A suction car travels over a duct that a rubber belt covers. Inside it, four rollers lift the belt into a fold, so that fume can enter the duct. Design the wall that holds one end of all four rollers.

Datum: the duct's top, at the middle of the car's length.
- Roller axes: two at ±275 mm, 230 mm up; two at ±328 mm, 33 mm up. Rollers are 50 mm in diameter.
- Each turns on an M10 x 360 bolt, put in from the opposite wall. That wall is 5 mm thick, and the rollers' sleeves are 344 mm long.
- Car: 844 mm long inside, roof 297 mm up; sheet steel, 3 mm.
- The belt is 330 mm wide and 3 mm thick, runs midway between the two walls and lies on the duct; the wall must clear it.
- The room behind this wall must be open to the space under the fold, which is 600 mm long and 255 mm high, so that fume and dust are drawn out of it.
- Belt pull 300 N, turned a quarter at each roller.
- 60 a year.

The bolts set the thickness. After the far wall and the sleeve, 360 - 5 - 344 = 11 mm of bolt is left. A 10 mm plate tapped M10 uses nearly all of it and saves four nuts. Each roller loads its end of this wall with only 300 × √2 / 2 = 212 N.

The plate is S235, laser-cut and tapped, 844 x 287 mm. It fills the car from end to end and up to the roof, where it is welded. Its lower edge is 10 mm above the duct, so 7 mm above the belt where that lies flat, but only 2 mm above it at the lower rollers, which hold the belt's top 33 - 25 = 8 mm up. The belt still clears the wall, as it runs (344 - 330) / 2 = 7 mm to the side of it.

A window of 480 x 220 mm lets the fume through under the fold, 0.1 m². It ends 35 mm short of the upper bolts' centres, so they keep solid plate around them.

The part in CadQuery (millimetres):

```python
"""Car cheek. The origin is 110 above the duct's top, at the middle of the car's length, on the face toward the rollers; z points up."""

import cadquery as cq

FLANGE_T = 16
WEB_H = 350
SOLE_T = 20
GIRDER_TOP = SOLE_T + 2 * FLANGE_T + WEB_H
RAIL_H = 108
RAIL_TOP = GIRDER_TOP + RAIL_H
FOOT_Z = 50
DUCT_H = 300
DUCT_BEARER = (100, 50, 4)
DUCT_Z = FOOT_Z + DUCT_BEARER[1]
DUCT_TOP = DUCT_Z + DUCT_H
BELT_T = 3
CAR_OUTLINE = [(-255, -100), (-150, -20), (-150, 190), (-330, 190), (-440, 40), (-440, -100)]
CAR_L = 844
CAR_T = 3
FOLD_L = 600
FOLD_H = 255
BELT_ROLLER_D = 50
BELT_LIFT = 5  # running clearance of the lower rollers over the belt on the duct
CAR_CHEEK_T = 10
BELT_ROLLERS = [
    (side * y, z + DUCT_TOP - RAIL_TOP)
    for y, z in (
        ((FOLD_L - BELT_ROLLER_D) / 2, FOLD_H - BELT_ROLLER_D / 2),
        ((FOLD_L + BELT_ROLLER_D) / 2 + BELT_T, BELT_LIFT + BELT_T + BELT_ROLLER_D / 2),
    )
    for side in (-1, 1)
]

length = CAR_L
bottom = CAR_OUTLINE[0][1]
top = CAR_OUTLINE[2][1]
thickness = CAR_CHEEK_T
hole = 10

cheek = cq.Workplane("XY", origin=(0, 0, bottom)).box(
    thickness, length, top - CAR_T - bottom, centered=(False, True, False)
)

window = (
    cq.Workplane("YZ", origin=(0, 0, 40))
    .rect(480, 220)
    .extrude(thickness)
    .edges("|X")
    .fillet(8)
)
roller_holes = cq.Workplane("YZ").pushPoints(BELT_ROLLERS).circle(hole / 2).extrude(thickness)

result = cheek.cut(window).cut(roller_holes)
```
